Each planet of a small gear stage turns on a ball bearing, 5 mm bore, 13 mm outside and 4 wide, which needs a pin to carry it. The pin stands out from one side of a tempered steel carrier plate 1.9 mm thick. The plate's hole is 6.5 mm and opens by 0.3 mm all round at the far face. The bearing must stay 0.3 mm off the plate, and its inner ring is 7.6 mm across. At peak the planet pushes sideways with 383 N. The pin has to stay put for life, and nothing may stand out beyond the plate's far face. With three in each joint, we need 3,000 a year.

The bearing brings its own race, so the pin needs no hardness, only a tight seat. That allows soft C10C, whose end can be staked into the plate's countersink. It then can't come out, takes no room and needs no screw.

The 5 mm seat is pressed into the inner ring. The load acts 2 mm from the collar, so it bends there at 383 × 2 / 12.3 = 62 MPa, well within soft steel.

A collar 7.3 mm across and 0.3 thick spaces the bearing off the plate and touches only the inner ring. Behind it a 6.52 mm end presses into the 6.5 mm hole, and its last 0.3 mm is spread flush with the far face. The pin is turned and parted in one chucking, then ground on both seats.

The model, in CadQuery:

```python
"""First pin, drawn as staked; it is turned with a straight end. Z runs from the free end toward the plate, which lies from 4.3 to 6.2."""

import cadquery as cq

LEAD = 0.3  # lead-in chamfer
SEAT = 0.008  # interference of a ball bearing's seat, k5 or N7
RUN_GAP = 0.3  # between pieces that turn past each other
PLANET1_W = 4
PIN1_D = 5
PIN1_COLLAR_D = 7.3
PIN1_END_D, PIN1_PRESS, PIN1_FLARE = 6.5, 0.02, 0.3  # pressed, then staked into a countersink
CARRIER1_T = 1.9

PIN1_NECK_Z = PLANET1_W + RUN_GAP
PIN1_L, PIN1_SEAT_D = PIN1_NECK_Z + CARRIER1_T, PIN1_END_D + PIN1_PRESS

pin = (
    cq.Workplane("XZ")
    .moveTo(0, 0)
    .lineTo((PIN1_D + SEAT) / 2 - LEAD, 0)
    .lineTo((PIN1_D + SEAT) / 2, LEAD)
    .lineTo((PIN1_D + SEAT) / 2, PLANET1_W)
    .lineTo(PIN1_COLLAR_D / 2, PLANET1_W)
    .lineTo(PIN1_COLLAR_D / 2, PIN1_NECK_Z)
    .lineTo(PIN1_SEAT_D / 2, PIN1_NECK_Z)
    .lineTo(PIN1_SEAT_D / 2, PIN1_L - PIN1_FLARE)
    .lineTo(PIN1_SEAT_D / 2 + PIN1_FLARE, PIN1_L)
    .lineTo(0, PIN1_L)
    .close()
    .revolve(360, (0, 0, 0), (0, 1, 0))
)

result = pin
```
